- The part closes the rear of a floor-standing low-voltage panel, keeps hands off live bars and lets warm air through.
- Datum: the panel's lower left corner, seen from the front. The panel is 1350 mm wide.
- Side flanges with pilot holes for 4.8 mm tapping screws: x = 16 and 1334, at heights 92, 737 and 1382 mm.
- The panel's removable top lies at 1498 mm. Its rear lip hangs just behind this part, down to 1476 mm, and must lift off freely.
- The nearest live bar is 48 mm in front.
- Behind stands a partition whose flanges leave 22 mm of room behind the side flanges, screw heads included.
- Heat comes from bars and breakers over the whole height. There is no fan in the panel.
- A 12 mm test finger must not enter.
- Air of a closed steel kiosk outdoors, with heaters against condensation; 60 a year.

Air has to enter low and leave high, through openings too narrow for a finger. The part is a flat 2 mm DC01 sheet, 1350 x 1496 mm, with two rows of upright slots. It is painted after cutting, as bare DC01 would rust wherever moisture condenses on it.

Each row has 48 slots of 6 x 80 mm, which makes 48 x 480 = 0.023 m² of opening. The rows lie 1260 mm apart in height, so warm air can rise between them. A slot 6 mm wide stops the 12 mm finger, and the top of the upper row stays 24 mm below the hanging lip, which would otherwise cover it.

The side flanges already hold both long edges, so the sheet needs no folds of its own. Being flat, it also takes little of the 22 mm behind the side flanges. Six 5.5 mm holes give the tapping screws some play.

The upper edge stops 2 mm under the panel's top, which can therefore be lifted while this sheet stays in place. Cutting from sheet makes all holes in one setting.

The model, in build123d:

```python
"""Panel back. The panel's lower left corner, seen from the front, lies at x = -110, z = 308; y = 0 is the face on the side flanges, and y runs to the rear."""

from functools import cache
from build123d import *

SKIN_T = 2
CLEAR = {4: 4.5, 5: 5.5, 6: 6.6, 8: 9, 10: 11, 12: 13.5, 16: 17.5}  # ISO 273 clearance holes
PANEL_X0, FEEDER_PITCH, FEEDERS = -110, 225, 6
PANEL_W = FEEDERS * FEEDER_PITCH
PANEL_X1 = PANEL_X0 + PANEL_W
FEEDER_XS = tuple(PANEL_X0 + FEEDER_PITCH * (k + 0.5) for k in range(FEEDERS))
PANEL_Z0, PANEL_Z1 = 308, 1806
BACK_VENT = (6, 80)
BACK_VENT_ZS = (460, 1720)
BACK_SCREWS = [(x, z) for x in (PANEL_X0 + 16, PANEL_X1 - 16) for z in (400, 1045, 1690)]
CUT = Mode.SUBTRACT
ORIGIN = ((0, 0),)
X, Y, Z = Vector(1, 0, 0), Vector(0, 1, 0), Vector(0, 0, 1)


def row(count, pitch):
    return [pitch * (k - (count - 1) / 2) for k in range(count)]


def prism(axis, span, sketch, mode=Mode.ADD, centres=ORIGIN):
    plane, way = {"X": (Plane.YZ, X), "Y": (Plane.XZ, Y), "Z": (Plane.XY, Z)}[axis]
    start = Pos(way * min(span)) * plane.location
    faces = [face.moved(start * Pos(*at)) for face in sketch.faces() for at in centres]
    extrude(faces, max(span) - min(span), dir=way, mode=mode)


def pad(axis, span, size, centres=ORIGIN, r=0, mode=Mode.ADD):
    with BuildSketch() as sketch:
        RectangleRounded(*size, r) if r else Rectangle(*size)
    prism(axis, span, sketch.sketch, mode, centres)


def window(axis, span, size, centres=ORIGIN, r=0):
    pad(axis, span, size, centres, r, CUT)


def boss(axis, span, d, centres=ORIGIN, mode=Mode.ADD):
    with BuildSketch() as sketch:
        Circle(d / 2)
    prism(axis, span, sketch.sketch, mode, centres)


def holes(axis, span, d, centres=ORIGIN):
    boss(axis, span, d, centres, CUT)


def block(xs, ys, zs, mode=Mode.ADD):
    pad("Z", zs, (abs(xs[1] - xs[0]), abs(ys[1] - ys[0])), [(sum(xs) / 2, sum(ys) / 2)], mode=mode)


@cache
def make_panel_back():
    with BuildPart() as part:
        block((PANEL_X0, PANEL_X1), (0, SKIN_T), (PANEL_Z0, PANEL_Z1 - SKIN_T))
        holes("Y", (0, SKIN_T), CLEAR[5], BACK_SCREWS)
        window("Y", (0, SKIN_T), BACK_VENT, [(x + dx, z) for x in FEEDER_XS for dx in row(8, 16) for z in BACK_VENT_ZS])
    return part.part


result = make_panel_back()
```
